Front panel for the hand-operated drive that racks a circuit breaker in and out. It covers the mechanism and gives access to five controls.

Positions x/z in mm, from the centre and the shelf; y rearward from the panel's face.
- Fixed to a sheet at y 40 by M5 screws at -167/29.5 and 167/17.5. The sheet is flat from z 6 to 45; below that it bends away rearward.
- Racking screw: 16 mm, at 0/22, front end at y 9. A crank with a 10 mm hexagon must find it blind.
- Release button: 10 mm, at -26/22, 1 proud, pushed in by 5.
- Padlock tab: 4 wide, x -54, z 6 to 36. Pulled out, it takes an 8 mm shackle.
- Pointer disc: 27.6 mm, at 32/22, face at y 2.8; points right, and 34° up and down.
- Stowed crank: 22 mm grip at 127.5/22, about 4 proud.
- A separate lock cover, 6 thick, lies left of x -76.9, with 2.9 mm screws at -114/10.5 and -114/33.5.
- Door interlock: needs a 9 mm hole at 167/36.5, with slots that run into it, and a slot 9.5 x 2 at 190.75/5.
- Moving parts pass above z 50; the breaker's feet are the lowest.
- Flame-retardant; hand loads. 20,000 yearly.

Five controls at different depths need sockets, hollows and windows in one skin, which only a moulding gives cheaply. PC-ABS V0 is tough enough for hands and cranks, and flame-retardant. The wall is 2.5 mm; the panel is a shallow box that stands on the sheet behind with its top edge, its ends and its screw wells, so most pushes go straight into the steel. The lower edge lies over the sheet's bend, and a hard push there can move it about 1 mm before it touches.

A tube with an 18 mm bore runs 20 mm back from the face and surrounds the screw's end. The hexagon then lands within about 3 mm of its socket.

The face is hollowed 5 mm deep round the tab and the button. The button can then be pushed home with a fingertip, and the shackle finds room behind the tab's front edge. A like hollow round the 23 mm hole for the crank lets fingers take hold of its grip.

The pointer shows through a window that covers only its right part, where the arrow is, next to three marks.

Two wells take the M5 heads down to y 37.5, so short screws clamp just one wall against the sheet.

The model, in build123d:

```python
"""Fascia."""

import math
from build123d import *

CUT, KEEP = Mode.SUBTRACT, Mode.INTERSECT
DRAFT = 0.5
BASE_FRONT = 40
BASE_LIP = 45
FASCIA_HALF, FASCIA_Y, FASCIA_T, STRIP_HALF, STRIP_Z, BLANK_END = 200, 6, 2.5, 154, (3, 41.5), -76.5
FASCIA_SCREWS = ((-167, 29.5, 14), (167, 17.5, 12.5))  # with the diameter of each well
BLANK_SCREWS = ((-114, 10.5), (-114, 33.5))
DRIVE_Z = 22
HOLLOWS_X, HOLLOW_R, HOLLOW_DEEP, SOCKET_D, SOCKET_END = ((-74, -10.5), (73, 94), (101, 153)), 30, 5, 18, 20
FASCIA_RIBS_X = (-140, -82, 83.5)
TAB_X, RELEASE_X, POINTER_X, CRANK_X = -54, -26, 32, 127.5
MARKS_X = 50.5
MARK_PITCH = 12.5


def face_of(edges):
    face = Face(Wire(edges))
    return Sketch([face if face.normal_at().Z > 0 else -face])


def outline(*corners):
    """A closed outline through corners (u, v) or (u, v, radius)."""
    ends = []
    for k, corner in enumerate(corners):
        before, here, after = (Vector(*corners[(k + i) % len(corners)][:2]) for i in (-1, 0, 1))
        if len(corner) < 3 or not corner[2]:
            ends.append((here, None, here))
            continue
        a, b = (before - here).normalized(), (after - here).normalized()
        half = math.radians(a.get_angle(b)) / 2
        run = corner[2] / math.tan(half)
        ends.append((here + a * run, here + (a + b).normalized() * corner[2] * (1 / math.sin(half) - 1), here + b * run))
    edges = []
    for (start, middle, end), (following, _, _) in zip(ends, ends[1:] + ends[:1]):
        if middle is not None:
            edges.append(Edge.make_three_point_arc(start, middle, end))
        if (following - end).length > 1e-6:
            edges.append(Edge.make_line(end, following))
    return face_of(edges)


def symmetric(*right_half):
    """An outline from its right half, listed from the bottom up."""
    return outline(*right_half, *[(-c[0], *c[1:]) for c in reversed(right_half) if c[0]])


def rect(u0, u1, v0, v1, radius=0):
    return outline((u0, v0, radius), (u1, v0, radius), (u1, v1, radius), (u0, v1, radius))


def centred(at, width, height, radius=0):
    return rect(at[0] - width / 2, at[0] + width / 2, at[1] - height / 2, at[1] + height / 2, radius)


def discs(diameter, *centres):
    return Sketch([Face(Wire.make_circle(diameter / 2, Plane((*c[:2], 0)))) for c in centres])


def several(sketches):
    return Sketch([face for sketch in sketches for face in sketch.faces()])


def pad(plane, sketch, amount, mode, draft, blend, corners):
    way = plane.z_dir * math.copysign(1, amount)
    faces = [face if amount > 0 else -face for face in (plane * sketch).faces()]
    prisms = extrude(Sketch(faces), abs(amount), dir=way, mode=Mode.PRIVATE if draft or blend else mode).solids()
    if draft:
        prisms = [prism.draft([face for face in prism.faces() if abs(face.normal_at().dot(way)) < 0.5], Plane(plane.origin, z_dir=way), draft) for prism in prisms]
    if corners:
        prisms = [prism.fillet(corners, [edge for edge in prism.edges() if abs((edge % 0.5).dot(way)) > 0.5]) for prism in prisms]
    if blend:
        prisms = [prism.fillet(blend, prism.faces().sort_by(Axis(plane.origin, way))[-1].edges()) for prism in prisms]
    if draft or blend:
        add(prisms, mode=mode)


def along_x(sketch, start, end, mode=Mode.ADD, draft=0, blend=0, corners=0):
    """Extrudes a sketch in (y, z); with draft it narrows toward the end. corners rounds the drafted edges, and blend those at the end."""
    pad(Plane.YZ.offset(start), sketch, end - start, mode, draft, blend, corners)


def along_y(sketch, start, end, mode=Mode.ADD, draft=0, blend=0, corners=0):
    """Extrudes a sketch in (x, z)."""
    pad(Plane.XZ.offset(-start), sketch, start - end, mode, draft, blend, corners)


def finger_hollows(wall):
    """The hollows in the fascia's strip or, with a wall, their backs."""
    with BuildPart() as hollows:
        along_y(several(rect(x0 - wall, x1 + wall, 0, BASE_LIP) for x0, x1 in HOLLOWS_X), -1, FASCIA_Y + FASCIA_T, draft=1)
        along_x(discs(2 * (HOLLOW_R + wall), (HOLLOW_DEEP - HOLLOW_R, DRIVE_Z - 0.5)), -FASCIA_HALF, FASCIA_HALF, KEEP)
    return hollows.part


def fascia_outline(wall, radius):
    return symmetric(*[(x - wall, z, radius) for x, z in ((FASCIA_HALF, wall), (FASCIA_HALF, 39.5 - wall), (177.5, 39.5 - wall), (177.5, 46.5 - wall))])


inside, (low, top), t, socket = FASCIA_Y + FASCIA_T, STRIP_Z, FASCIA_T, (0, DRIVE_Z)
with BuildPart() as fascia:
    along_y(fascia_outline(0, 1), BASE_FRONT, FASCIA_Y, draft=DRAFT, blend=0.5)
    along_y(rect(BLANK_END, STRIP_HALF + 1, low, top, 1), FASCIA_Y, 0, draft=2, blend=0.5)
    with BuildPart(mode=CUT):
        along_y(fascia_outline(t, 1.6), BASE_FRONT, inside, draft=DRAFT, blend=1)
        along_y(rect(BLANK_END + t, STRIP_HALF + 1 - t, low + t, top - t, 1.5), inside, t, draft=2, blend=1)
        add(finger_hollows(t), mode=CUT)
        along_y(several(rect(x - 0.8, x + 0.8, 0, BASE_LIP) for x in FASCIA_RIBS_X), 0, 30, CUT, DRAFT)
    along_y(discs(SOCKET_D + 3, socket), t, SOCKET_END, draft=DRAFT)  # leads the crank into the screw
    along_y(discs(SOCKET_D, socket), 0, SOCKET_END, CUT, DRAFT)
    chamfer(fascia.edges(Select.LAST).sort_by(Axis.Y)[0], 0.8)
    add(finger_hollows(0), mode=CUT)
    for x, z, well in FASCIA_SCREWS:
        along_y(discs(well + 4, (x, z)), inside, BASE_FRONT, draft=DRAFT)
        along_y(discs(well, (x, z)), FASCIA_Y, BASE_FRONT - t, CUT, DRAFT, 0.8)
    along_y(discs(5.5, *FASCIA_SCREWS), inside, BASE_FRONT, CUT)
    along_y(discs(6, *BLANK_SCREWS), inside, 15, draft=DRAFT)
    along_y(discs(2.3, *BLANK_SCREWS), FASCIA_Y, 15, CUT)
    along_y(rect(35, 68, 5.5, 38, 0.5), 0, 0.8, CUT)
    along_y(several(centred((MARKS_X, DRIVE_Z + k * MARK_PITCH), 2.6, 2.6) for k in (-1, 0, 1)), 0.8, 1.2, CUT)  # marks of the three positions
    with BuildSketch(mode=Mode.PRIVATE) as openings:
        add(discs(26, (POINTER_X + 0.5, DRIVE_Z)))
        add(rect(35.5, 50, 0, 46), mode=KEEP)
        for diameter, x in ((10.4, RELEASE_X), (23, CRANK_X)):
            add(discs(diameter, (x, DRIVE_Z)))
        add(rect(TAB_X - 2.25, TAB_X + 2.25, 5.8, 36.2))
        for opening in (discs(9, (167, 36.5)), rect(165, 169, 29, 42.5), rect(159.5, 169, 40.5, 42.5), rect(186, 195.5, 4, 6)):  # for the door interlock
            add(opening)
    along_y(openings.sketch, inside, 0, CUT)

result = fascia.part
```
